Under the front of a robot's head hangs a small housing with a forward-looking camera. Heights are measured downward from the head's base plate.

- Plate: two holes for M4 screws from above, 22 mm either side of the centre, and a cable hole of 16 mm in the middle.
- A trim ring, 68 mm outside and 60 mm inside, fills the first 23 mm below the plate and is held by this part.
- Camera: 22 mm body, 26 mm long, with a 24 mm front flange 6 mm thick. Its axis is at 60 mm.
- Two round caps with 21.8 mm spigots, one on each side, at the same height.
- Room: 80 × 80 mm in plan and 90 mm down, so that the nodding head clears the chest.
- Knocks only; 20 a year.

A hollow box with a round neck, three openings of about 22 mm and a cable way suits powder printing: it comes out in one piece, with no tool and no joint.

The neck is 59.6 mm, so the trim ring slides over it and is kept between the plate and a 76 mm collar. The ring is 23 mm high and the neck 22.7 mm: at the same height the neck could meet the plate first and leave the ring loose, but 0.3 mm shorter it stays clear, and the screws clamp the ring. Two threaded inserts go in flush with the neck's top, so that they stay clear of the plate too, 22 mm either side of a 32 mm bore that leaves ample way for the cable.

Below hangs a box of 60 × 64 mm with 4 mm walls, but 7 mm in front, ending 85 mm below the plate. Its lower edges, front and rear, are rounded with 12 mm. In front, a slot 26 mm wide and 3 mm deep sinks half of the camera's flange, and leaves 4 mm of wall behind it. The opening there is 22.2 mm: at 22 mm it would be only as wide as the camera's body, which leaves no play in a print, and now the camera has the same 0.2 mm as the caps. The camera's body reaches back into the hollow, where its lead can turn upward.

CAD program (OpenSCAD, mm):

```openscad
// Turret. x looks forward and z up; the underside of the head's base plate lies at z = 110.

$fn = 96;

HEAD_Z = 110;
CAMERA = 24;
TURRET_RING = [68, 87];
TURRET_COLLAR = [76, 73];
TURRET_BOX = [30, 32, 25];
TURRET_EYE = 50;
INSERT = [5, 8];
TURRET_SCREWS = [-22, 22];
PRINT_PLAY = 0.2;
eps = 0.01;

half_x = TURRET_BOX[0];
half_y = TURRET_BOX[1];
low = TURRET_BOX[2];
collar = TURRET_COLLAR[0];
under = TURRET_COLLAR[1];
camera = CAMERA - 2;
neck = TURRET_RING[0] / 2 - 4.2;

// Extrudes an (x, z) profile to both sides of y = 0.
module pad_y(half) {
    rotate([90, 0, 0])
        linear_extrude(2 * half, center = true)
            children();
}

module box_profile(r = 12) {
    hull() {
        for (x = [r - half_x, half_x - r])
            translate([x, low + r]) circle(r);
        translate([-half_x, under - 1]) square([2 * half_x, 1]);
    }
}

module cavity_profile(r = 8) {
    offset(r) offset(delta = -r)
        translate([4 - half_x, low + 4])
            square([2 * half_x - 11, under - low - 4]);
}

module collar_and_neck() {
    // the neck stays clear of the plate, so that the screws clamp the ring
    rotate_extrude()
        polygon([
            [0, under],
            [collar / 2 - 1, under],
            [collar / 2, under + 1],
            [collar / 2, TURRET_RING[1] - 1],
            [collar / 2 - 1, TURRET_RING[1]],
            [neck, TURRET_RING[1]],
            [neck, HEAD_Z - 0.3],
            [0, HEAD_Z - 0.3]
        ]);
}

module turret() {
    difference() {
        union() {
            pad_y(half_y) box_profile();
            collar_and_neck();
        }

        // the slot round the lens
        translate([half_x - 3, -CAMERA / 2 - 1, low - eps])
            cube([3 + eps, CAMERA + 2, under - 4 - low + eps]);

        pad_y(half_y - 4) cavity_profile();

        translate([0, 0, under - 8])
            cylinder(d = 32, h = HEAD_Z - under + 8);

        // the caps' spigots have their play themselves
        translate([0, 0, TURRET_EYE]) {
            rotate([0, 90, 0])
                cylinder(d = camera + PRINT_PLAY, h = half_x + eps);
            rotate([90, 0, 0])
                cylinder(d = camera, h = 2 * (half_y + eps), center = true);
        }

        for (y = TURRET_SCREWS)
            translate([0, y, HEAD_Z - INSERT[1] - 2])
                cylinder(d = INSERT[0], h = INSERT[1] + 2);
    }
}

turret();
```
